A lead screw works an underwater gripper from inside a sealed tube. One fixed part must take the screw's push and pull, and steady the screw sideways.

- Screw journal: stainless, 5.98 across, up to 150 rpm.
- A thrust ball bearing 6 × 12 × 4.5 runs against each face. Load: 450 N, either way.
- Front support: a shoulder in the aluminium tube, open to 13.5 across.
- Rear support: an aluminium sleeve with a recess 16.0 across, whose floor is open to 14.5. The recess will be made 0.1 shallower than this part, so that the part is clamped.
- The sleeve also passes on the sea's push on the tube's end plug, 1.06 kN.
- Greased, dry inside; no access between overhauls.
- Quantity: 300 a year.

The part is a thrust seat on both faces and a plain bearing in its bore. Phosphor bronze does both: it runs well on stainless steel and is hard enough for the clamped rim. A plain ring is quickest turned from bar. The second face is turned in a collet, to keep the bearings' seats parallel.

The outside is 15.96, a close fit in the 16.0 recess. The bore is 6.05, which gives the journal 0.07 of clearance.

It is 3 thick. The bearings press inside a 12 mm circle and the supports start outside it. The shear is small: 450 / (π × 12 × 3) = 4 MPa. Bending counts for more: the balls run on a circle of about 9 and the sleeve's floor starts at 14.5, a lever of 2.75, so the moment is 450 × 2.75 / (2π) = 197 N mm per radian. At the bore this gives 6 × 197 / (3² × 3.03 × ln(15.96 / 6.05)) = 45 MPa, far below the 250 MPa or more at which drawn phosphor bronze yields.

The rim is loaded more. With the 0.3 chamfers, the sleeve touches a ring from 14.5 to 15.36 across, about 20 mm², so the sea's 1.06 kN gives 53 MPa. That is acceptable for bronze and for the aluminium sleeve.

The part in FreeCAD (millimetres):

```python
"""Thrust plate."""

import FreeCAD as App
import Part
from FreeCAD import Vector

THRUST_PLATE = (16, 3)
THRUST_BEARING = (6, 12, 4.5)

d, thick = THRUST_PLATE[0] - 0.04, THRUST_PLATE[1]
plate = Part.makeCylinder(d / 2, thick)
plate = plate.cut(Part.makeCylinder((THRUST_BEARING[0] + 0.05) / 2, thick))
plate = plate.makeChamfer(0.3, [e for e in plate.Edges if isinstance(e.Curve, Part.Circle)])

result = plate
Part.show(result)
```
